- Axle of a toy crawler, used in three places: 60,000 a year.
- It must turn wheels, sprockets and a gear without pins or clips, and the builder pushes all of them on by hand.
- Datum: middle of the body, y across (mm).
- Bearings are plain round holes: 3.7 in plastic rails out to y ±25.9, or 3.54 in brass eyelets.
- Wheel bosses begin at y ±40.3 or further out, and the wheels' outer faces lie at y ±50 or more. The shaft must end behind these.
- A tyre at y 46.8 may carry 25 N. Torque up to 182 mN m at a stall; 32 rpm on the level.
- Children handle it, in dry rooms.

A hexagon does both jobs along its whole length: its flats carry torque and its corners run in round holes. So drawn bar needs only sawing and a chamfer. A round shaft would need flats cut at every seat.

Three millimetres over flats is 3.46 over corners, which runs in the 3.54 eyelet with 0.08 of play. The 25 N acts 20.9 mm outside the rail: 25 × 20.9 / 2.81 mm³ = 186 MPa. That is about half the yield of C45. Torsion is small, about 36 MPa at 182 mN m.

A length of 96 puts the ends at y ±48. They reach 7.7 mm into the nearest bosses, with 2 mm of wheel left outside. Chamfers of 0.5 on the corners guide the ends into sockets and spare fingers.

C45 contains no lead, unlike many free-cutting bars, and nickel plating keeps it from rusting in the hand.

The model, in build123d:

```python
"""Shaft. Its length lies along z, which is the brief's y, with the middle of the body at z = 0."""

from functools import cache
from math import sqrt
from build123d import *

HEX_AF = 3
SHAFT_LENGTH, SHAFT_CHAMFER = 96, 0.5


def outline(points, plane=Plane.XY, radius=0):
    """A closed polygon on a plane, with its corners rounded if a radius is given."""
    turning = sum(a[0] * b[1] - a[1] * b[0] for a, b in zip(points, points[1:] + points[:1]))
    with BuildSketch(plane) as sketch:
        Polygon(*(points if turning > 0 else points[::-1]), align=None)
        if radius:
            fillet(sketch.vertices(), radius)
    return sketch.sketch


@cache
def make_shaft():
    corner, half = HEX_AF / sqrt(3), SHAFT_LENGTH / 2
    tip = corner - SHAFT_CHAMFER
    with BuildPart() as shaft:
        with BuildSketch():
            RegularPolygon(corner, 6)
        extrude(amount=half, both=True)
        revolve(outline([(0, -half), (tip, -half), (tip + 1, 1 - half), (tip + 1, half - 1), (tip, half), (0, half)], Plane.XZ), Axis.Z, mode=Mode.INTERSECT)
    return shaft.part


result = make_shaft()
```
